The upper half of a sump pump's check valve encloses the flapper, shows the owner the water and the plumber the flow direction, and stands 83 kPa at 50 °C. From the joint plane and pipe axis (z with the flow, x away from the hinge), the PVC lower half offers an 82.5 mm rim centred at x -7.5, a 5 mm upstand 75.5 mm across, a groove just outside that, 1.69 mm wide and 3.3 deep with 5° flanks, and a half-round key of 1.8 mm radius, hinge-side. A 48 mm disc, 5.5 mm thick, swings up from 15° about a loose 6 × 53.5 mm pin with 2 mm end radii at x -31.2, z 9.3, its middle 32 mm away; it must stop short of upright, and the pin must stay in. On top goes a 48 mm bore rubber sleeve, clamped 4.5 to 18.9 mm from its end; 50,000 a year.

Seeing the water calls for a clear body, and the lower half is PVC, so clear PVC can be cemented to it. At 3.5 mm the wall's hoop stress is 0.083 × 37.75 / 3.5 = 0.9 MPa, low enough for warm PVC.

A drum follows the off-centre rim up to 29 mm, and a cone leads back to the pipe's axis. The disc's rim meets the cone after 61.8°, about 13° short of upright, so the flapper needs no separate stop. The drum's wall lies about 0.8 mm beyond the pin's rounded ends and keeps the pin in.

The inside narrows from the joint upward, so one core draws out of the wide end. Two jaws form the ribbed outside; the ribs and the raised arrow lie on their parting or square to it. The rim's tongue is 1.75 mm thick, slightly more than the groove, so it wedges. The 25 mm spigot supports the full width of the clamp.

The model, in CadQuery:

```python
"""Outlet body."""

from math import pi, radians, sin, tan
import cadquery as cq

DRAFT, FINE_DRAFT, ROOT_R = 1, 0.6, 0.9
SEAM_W = 0.4
SEAM_H = 0.15
BODY_D, BULGE = 82.5, 7.5
WALL = 3.5
SPIGOT_D, SPIGOT_L, SPIGOT_DRAFT = 48.5, 25, 0.5  # 48.3 under the clamp, as 1-1/2 inch Schedule 40 pipe
OUTLET_BORE = 40.9
LEAD_L, LEAD_ANGLE = 1.6, 30  # leads the coupling on
TONGUE_H, TONGUE_T, WEDGE = 3, 1.75, 5  # the tongue's section
KEY_R, KEY_L, KEY_PLAY = 1.8, 1.5, 0.1  # keeps the two spigots in line; it lies outside the tongue
OUTLET_H, DRUM_H, DRUM_TOP_D, BLEND_R = 79, 29, 81.2, 20
COLLAR_D, COLLAR_H = 58.5, 4
RIBS, RIB_Z, RIB_L, RIB_D, RIB_SUNK = 4, 15, 16, 4, 1
ARROW_Z, ARROW_H = 47, 0.3
ARROW = [(-1.5, 0), (1.5, 0), (1.5, 7), (3.5, 7), (0, 13), (-3.5, 7), (-1.5, 7)]


def lean(height, draft=DRAFT):
    return height * tan(radians(draft))


def drafted(d, height, draft):
    """Both radii and the height of a round feature that narrows upward from the diameter d, or widens if draft is negative."""
    return d / 2, d / 2 - lean(height, draft), height


def spigot():
    """The outside of a spigot, from its shoulder at z = 0."""
    root, tip, length = drafted(SPIGOT_D, SPIGOT_L - LEAD_L, SPIGOT_DRAFT)
    profile = [(0, 0), (root, 0), (tip, length), (tip - lean(LEAD_L, LEAD_ANGLE), SPIGOT_L), (0, SPIGOT_L)]
    return cq.Workplane("XZ").polyline(profile).close().revolve(360, (0, 0, 0), (0, 1, 0))


def bell(wall=0.0):
    """The outlet body's drum and off-centre cone, up to the collar, set in by wall."""
    return (
        cq.Workplane("XY")
        .moveTo(-BULGE, 0)
        .circle(BODY_D / 2 - wall)
        .workplane(offset=DRUM_H)
        .moveTo(-BULGE, 0)
        .circle(DRUM_TOP_D / 2 - wall)
        .workplane(offset=OUTLET_H - COLLAR_H - DRUM_H)
        .moveTo(0, 0)
        .circle(COLLAR_D / 2 - wall)
        .loft(ruled=True)
        .edges()
        .filter(lambda edge: abs(edge.Center().z - DRUM_H) < 1)
        .fillet(BLEND_R - wall)
    )


def tongue(depth, tight=0.0):
    """The joint's tapered ring, from z = 0 down to depth, with both flanks set in by tight."""
    root, tip = TONGUE_T / 2 - tight, TONGUE_T / 2 - tight - lean(depth, WEDGE)
    middle = BODY_D / 2 - WALL + TONGUE_T / 2
    return (
        cq.Workplane("XZ")
        .polyline([(middle - root, 0), (middle - tip, -depth), (middle + tip, -depth), (middle + root, 0)])
        .close()
        .revolve(360, (0, 0, 0), (0, 1, 0))
        .translate((-BULGE, 0, 0))
    )


def key(play=0.0):
    """The half-round key on the lower half's rim, grown by play."""
    r = KEY_R + play
    return (
        cq.Workplane("YZ", origin=((KEY_L + KEY_PLAY - BODY_D) / 2 - BULGE, 0, 0))
        .moveTo(r, 0)
        .threePointArc((0, r), (-r, 0))
        .close()
        .extrude(KEY_L / 2 + play, both=True)
    )


ceiling = OUTLET_H - COLLAR_H

rib_r = RIB_D / 2
rib_end = RIB_L / 2 - rib_r
rib_mid = rib_r * sin(radians(45))
rib = (
    cq.Workplane("XZ")
    .moveTo(0, -RIB_L / 2)
    .threePointArc((rib_mid, -rib_end - rib_mid), (rib_r, -rib_end))
    .lineTo(rib_r, rib_end)
    .threePointArc((rib_mid, rib_end + rib_mid), (0, RIB_L / 2))
    .close()
    .revolve(360, (0, 0, 0), (0, 1, 0))
)
ribs = (
    cq.Workplane("XY")
    .polarArray(BODY_D / 2 - RIB_SUNK, 0, 360, RIBS)
    .eachpoint(lambda loc: rib.val().moved(loc))
    .translate((-BULGE, 0, RIB_Z))
)

# flow arrow, raised on the cone
arrow = (
    cq.Workplane("XZ", origin=(0, 0, ARROW_Z))
    .polyline(ARROW)
    .close()
    .extrude(BODY_D)
    .intersect(bell(-ARROW_H))
)

# the mould's seam, down both sides
seam = (
    cq.Workplane("XY", origin=(0, 0, RIB_Z))
    .box(2 * BODY_D, SEAM_W, ceiling - RIB_Z - 1, centered=(True, True, False))
    .intersect(bell(-SEAM_H))
)

# bell, collar, spigot and ribs
collar = cq.Workplane("XY", origin=(0, 0, ceiling)).circle(COLLAR_D / 2).extrude(COLLAR_H)
body = (
    arrow.union(seam)
    .union(bell())
    .union(collar)
    .union(spigot().translate((0, 0, OUTLET_H)))
    .union(ribs)
)

# chamber and bore
bore = cq.Solid.makeCone(
    *drafted(OUTLET_BORE, SPIGOT_L + COLLAR_H, -FINE_DRAFT),
    pnt=cq.Vector(0, 0, OUTLET_H + SPIGOT_L),
    dir=cq.Vector(0, 0, -1),
)
body = body.cut(bell(WALL)).cut(cq.Workplane(obj=bore))

# both edges of the chamber's ceiling and the spigot's root, all smaller than the collar
body = (
    body.edges()
    .filter(lambda edge: min(abs(edge.Center().z - z) for z in (ceiling, OUTLET_H)) < 0.01)
    .filter(lambda edge: edge.Length() < pi * (COLLAR_D - WALL))
    .fillet(ROOT_R)
)

# tongue and notch of the joint
result = body.union(tongue(TONGUE_H)).cut(key(KEY_PLAY))
```
